Job: hold a drone's fixed arm near the rim of its hub, and stop the two neighbouring arms when they fold against it.

Datum: the arm's axis at your part's middle; x outward along the arm, y sideways. The arm is a tube of 16 mm. Plates lie above and below, 22 mm apart, with 1 mm washers inside each at the screws; two M2.5 screws run through everything at y = ±10.5.

The folding arms are also 16 mm tubes, level with the fixed one. They swing on vertical pivots at (-52.25, ±23.8), and must come to rest 4 to 5 degrees short of parallel, or the motors at their ends collide.

Full thrust puts 138 N upward on this clamp. The tube must not turn or rattle. Two a craft, 300 a year, wet and salty.

The clamp fills the gap between the washers, so it is 20 mm high, and 6 mm along the arm. The 138 N goes from the bore through the upper washers into the upper plate.

The bore is 16.1 mm with a 0.5 mm lead-in. A 1 mm slit runs from it to one end, across one of the screws, so that screw closes the bore on the tube. The other end stays solid: one piece to make, where two loose halves would need matching. Between bore and screw hole 1.1 mm of metal is left.

The width comes from the folding arms. A tube that swings from its pivot meets the inboard corner at x = -3. With that corner at y = 19.5 it stops 4.3 degrees short of parallel, so the clamp is 39 mm wide.

At 300 a year I mill it from 6061-T6 bar, since the bore needs its tolerance, and anodise it.

The part in CadQuery (millimetres):

```python
"""Outer clamp. The tube's axis is z here, which is the brief's x; the brief's y is x here, and up is y."""

import cadquery as cq

PLATE_GAP = 22
CLAMP_Y = 10.5
CLAMP_T = 6
CLAMP_SLIT = 1
SHIM_T = 1
OUTER_CLAMP_W = 39
CLAMP_H = PLATE_GAP - 2 * SHIM_T
CLAMP_BORE, CLAMP_LEAD_IN = 16.1, 0.5
CLEAR = {2: 2.4, 2.5: 2.7, 3: 3.4}
width = OUTER_CLAMP_W

clamp = (
    cq.Workplane("XY")
    .rect(width, CLAMP_H)
    .circle(CLAMP_BORE / 2)
    .extrude(CLAMP_T / 2, both=True)
    .edges("%CIRCLE")
    .chamfer(CLAMP_LEAD_IN)
)
slit = cq.Workplane("XY").box(width, CLAMP_SLIT, CLAMP_T, centered=(False, True, True))
screws = (
    cq.Workplane("XZ")
    .pushPoints([(CLAMP_Y, 0), (-CLAMP_Y, 0)])
    .circle(CLEAR[2.5] / 2)
    .extrude(CLAMP_H, both=True)
)

result = clamp.cut(slit).cut(screws)
```
